This part hangs an 88 g camera gimbal on four bought rubber dampers inside a drone's nose, where full thrust loads it with 1.8 N, 35 mm ahead of it. With the datum on the roll axis at the roll motor's seating face (x across, z up), the dampers sit at (±15.2, 14.8) and (±10, -12) and have a groove 2 mm wide and 4.6 across; the motor has a 9 mm boss that runs 4.5 back from the seat, M2 threads at x ±7.5 and a lead that leaves at z 6.4, and the nose's walls stand 20 to each side at the upper dampers. An oval plug, 11 x 3.4, centred at z 14.3, must float by 1 mm across its length and height, yet be pushed home and drawn out by ears 16.4 across; a 1.5 mm cable runs down the left side, and 600 sets are built a year.

All the interfaces lie in one plane, so a flat plate does the job. The dampers' grooves set its thickness at 2 mm. It is laser cut from 6061-T6, which needs no tool at 600 a year; the screw holes are then drilled and countersunk in a jig, and the plate is anodised.

Each damper sits in a 4.5 mm hole, in an ear of 3.8 radius that leaves 1.55 mm of metal round it. The ears reach x 19, inside the walls. A 9.3 mm centre hole clears the motor's boss, and a 2.2 mm slot above it lets the lead out.

Between the upper ears a notch, 13 wide with its floor at z 11.6, gives the plug its 1 mm on each side and below. The plug's ears still overlap the notch's sides by 1.7 mm, enough to push and pull it. A 1.2 mm hole near the left edge takes a tie for the cable. Halfway down the straight side, at z -1, it would break 0.5 mm into the countersink of the left screw. So it sits lower, at (-9.6, -3), which leaves 0.8 mm of metal between the two.

The part in build123d (millimetres):

```python
"""Gimbal mount. The origin is where the gimbal's three axes meet, and y runs to the tail; the roll motor's seating face lies at y = 35."""

import math
from build123d import *

BOARD_Z = 62
BOARD_T = 1
GIMBAL = (0, -140, 50.5)
MOTOR_L = 8.5
YAW_SCREW_R = 6
ROLL_BOSS = 9
ROLL_SCREW_R = 7.5
MOTOR_LEAD_R = 6.4
TIE_HOLE = 1.2
TIE_IN = 1.6
LINK_T = 2
LINK_HUB_T = 2.5
LINK_SINK = 4.5
ROLL_Y = 24
MOUNT_HALF, MOUNT_FLANK = 11.2, (5, -7)  # the mount's straight sides
MOUNT_Y = ROLL_Y + LINK_HUB_T + MOTOR_L
MOUNT_SCREWS, MOUNT_PEGS = [(-15.2, 14.8), (15.2, 14.8)], [(-10, -12), (10, -12)]  # a damper at each; the gimbal rocks on them at about 20 Hz
DAMPER_WAIST = 4.5
PLUG = (11, 3.4)
PLUG_Z = BOARD_Z + BOARD_T + 1.8 - GIMBAL[2]
PLUG_FLOAT = (1, 0.4)
PITCH_SCREW_R = 7


def drum(d, z0, z1, places=((0, 0),), mode=Mode.ADD, plane=Plane.XY):
    add([plane * Solid.make_cylinder(d / 2, abs(z1 - z0), Plane((x, y, min(z0, z1)))) for x, y in places], mode=mode)


def bore(d, z0, z1, places=((0, 0),), plane=Plane.XY):
    drum(d, z0, z1, places, Mode.SUBTRACT, plane)


def outline(corners, plane=Plane.XY):
    """A sketch through corners (u, v), or (u, v, radius) where they are rounded."""
    with BuildSketch() as sketch:
        with BuildLine():
            Polyline([c[:2] for c in corners], close=True)
        make_face()
        for u, v, radius in (c for c in corners if len(c) == 3):
            fillet(sketch.vertices().sort_by_distance((u, v, 0))[0], radius)
    face = sketch.face()
    return plane * (face if face.normal_at().Z > 0 else -face)


def slab(half, y0, y1, radius, z=0):
    return outline([(half, y0, radius), (half, y1, radius), (-half, y1, radius), (-half, y0, radius)], Plane.XY.offset(z))


def soften(face, convex, concave):
    """The face with its corners rounded, as a cutter leaves them."""
    edge = face.outer_wire()
    for step in (concave, -concave - convex, convex):
        edge = edge.offset_2d(step)
    face = Face(edge)
    return face if face.normal_at().Z > 0 else -face


def facing(y):
    """A plane across the aircraft at y, whose sketches are in x and z; its normal points to the nose."""
    return Plane.XZ.offset(-y)


ROLL_SCREWS, YAW_SCREWS, PITCH_SCREWS = LINK_SCREWS = [[(-r, 0), (r, 0)] for r in (ROLL_SCREW_R, YAW_SCREW_R, PITCH_SCREW_R)]


def motor_holes(plane, places):
    """Countersunk holes for a motor's base; the plane lies on the mount's rear face."""
    with Locations(plane):
        with Locations(*places):
            CounterSinkHole(1.1, LINK_SINK / 2, LINK_T + 0.1, counter_sink_angle=90)


def straight_tie(start, end, share, outward):
    """On the mount's edge, in the middle of its thickness, that share of the way from start to end: x points away from the mount, z along the cable."""
    along = Vector(end) - Vector(start)
    return Plane(Vector(start) + along * share, x_dir=outward, z_dir=along)


MOUNT_TIES = [straight_tie(*((-MOUNT_HALF, MOUNT_Y + LINK_T / 2, z) for z in MOUNT_FLANK), 2 / 3, (-1, 0, 0))]  # at z -3, 0.8 clear of the left screw's countersink


def tie_hole(at, depth=2.5):
    """At the start of a tie's hole, outside the mount, with the normal along it."""
    outward = math.copysign(1, at.y_dir.dot(at.origin))
    return Plane(at.from_local_coords((-TIE_IN, outward * depth, 0)), z_dir=-outward * at.y_dir)


def tie_holes(ties):
    for at in ties:
        bore(TIE_HOLE, 0, 5, plane=tie_hole(at))


NOTCH_FLOOR = PLUG_Z - PLUG[1] / 2 - PLUG_FLOAT[0]


def mount_plan():
    """In x and z: four ears round the roll motor, with a notch between the upper two for the plug."""
    (x, z), (low_x, low_z), ear, notch = MOUNT_SCREWS[1], MOUNT_PEGS[1], 3.8, PLUG[0] / 2 + PLUG_FLOAT[0]
    right = [(4, -8.5), (low_x, low_z - 1), (MOUNT_HALF, MOUNT_FLANK[1]), (MOUNT_HALF, MOUNT_FLANK[0]), (x + 1.5, z - 2), (x, z + 2), (notch, z + 2), (notch, NOTCH_FLOOR)]
    with BuildSketch() as plan:
        add(outline(right + [(-u, v) for u, v in reversed(right)]))
        with Locations(*MOUNT_SCREWS, *MOUNT_PEGS):
            Circle(ear)
    return soften(plan.face(), 0.6, 0.8)


plane = facing(MOUNT_Y + LINK_T)
with BuildPart() as mount:
    extrude(plane * mount_plan(), LINK_T, dir=(0, -1, 0))
    bore(DAMPER_WAIST, 0, LINK_T, MOUNT_SCREWS + MOUNT_PEGS, plane)
    bore(ROLL_BOSS + 0.3, 0, LINK_T, plane=plane)
    extrude(plane * slab(1.1, 0, MOTOR_LEAD_R + 1.1, 1.05), LINK_T, mode=Mode.SUBTRACT)  # way for the roll motor's leads
    motor_holes(Plane(plane.origin, x_dir=(1, 0, 0), z_dir=(0, 1, 0)), ROLL_SCREWS)
    tie_holes(MOUNT_TIES)

result = mount.part
```
